At the crank end of a facing arm, the radial feed screw needs a bearing, and the ratchet box that turns the screw needs something to bolt to. One part for both, please; 20 a year.

Use the screw's axis as datum, looking at the rail's end.
- The screw's journal is 14.95 mm and passes through. Its thrust is taken at the other end.
- The rail's end face has M8 threads, 18 mm deep, 32 mm either side of the axis.
- The rail's own section runs from 16 mm below the axis to 27 mm above, where a tube overhangs the end by 18 mm.
- The box sits flat on the outside and reaches 42 mm above the axis. Two M6 screws come through it at 46 mm to the left, one 8 mm below and one 18 mm above the axis, and stand out 12 mm.

Turned by hand or in small steps; little grease, some grit.

The screw turns slowly and carries no thrust here, so it can run straight in the block. That decides phosphor bronze: a 15 mm reamed hole is the bearing, and no bush has to be pressed in.

The block is 108 mm wide, 42 high and 20 thick. It stays 0.5 mm inside the rail's section above and below, so it clears the overhanging tube. The thickness gives the journal 20 mm of length and the box's M6 screws more than the 12 mm they need; their threads go right through. It also keeps the box, which reaches up past the tube's underside, 2 mm clear of the tube's end.

Two M8 screws hold it to the rail. Their heads are sunk 9 mm, because the box has to lie flat on the same face. The block is milled, with corners rounded to 3 mm.

The part in FreeCAD (millimetres):

```python
"""End block."""

import FreeCAD as App
import Part
from FreeCAD import Vector

CLEAR = {5: 5.5, 6: 6.6, 8: 9, 10: 11, 12: 13.5, 16: 17.5, 20: 22}
SINK = {5: 10, 6: 11, 8: 15, 10: 18, 12: 20, 16: 26, 20: 33}


def both(*sizes):
    return [side * size for size in sizes for side in (-1, 1)]


def grid(us, vs):
    return [(u, v) for u in us for v in vs]


CARRIER_H = 127
SHAFT_D = 15
BOX_BOLTS = (grid([0], both(42)), grid([-46], (-8, 18)))
RAIL_T = 19
WAY_TOP = 103
ARM_SCREW_Z = 119
END_T = 20
END_BOLTS = grid(both(32), [ARM_SCREW_Z])

MIDDLE = [(0, 0)]
RAIL_BACK = CARRIER_H + RAIL_T

y0, y1 = WAY_TOP + 0.5 - ARM_SCREW_Z, RAIL_BACK - 0.5 - ARM_SCREW_Z

block = Part.makeBox(108, y1 - y0, END_T, Vector(-54, y0, 0))
corners = [e for e in block.Edges if e.BoundBox.ZLength > END_T / 2]
block = block.makeFillet(3, corners)

holes = []
for x, y in MIDDLE:
    holes.append(Part.makeCylinder(SHAFT_D / 2, END_T, Vector(x, y, 0)))
for x, _ in END_BOLTS:
    holes.append(Part.makeCylinder(CLEAR[8] / 2, END_T, Vector(x, 0, 0)))
    holes.append(Part.makeCylinder(SINK[8] / 2, 9, Vector(x, 0, END_T - 9)))
# Tapped M6 through
for x, y in BOX_BOLTS[1]:
    holes.append(Part.makeCylinder(6 / 2, END_T, Vector(x, y, 0)))

result = block.cut(holes)
Part.show(result)
```
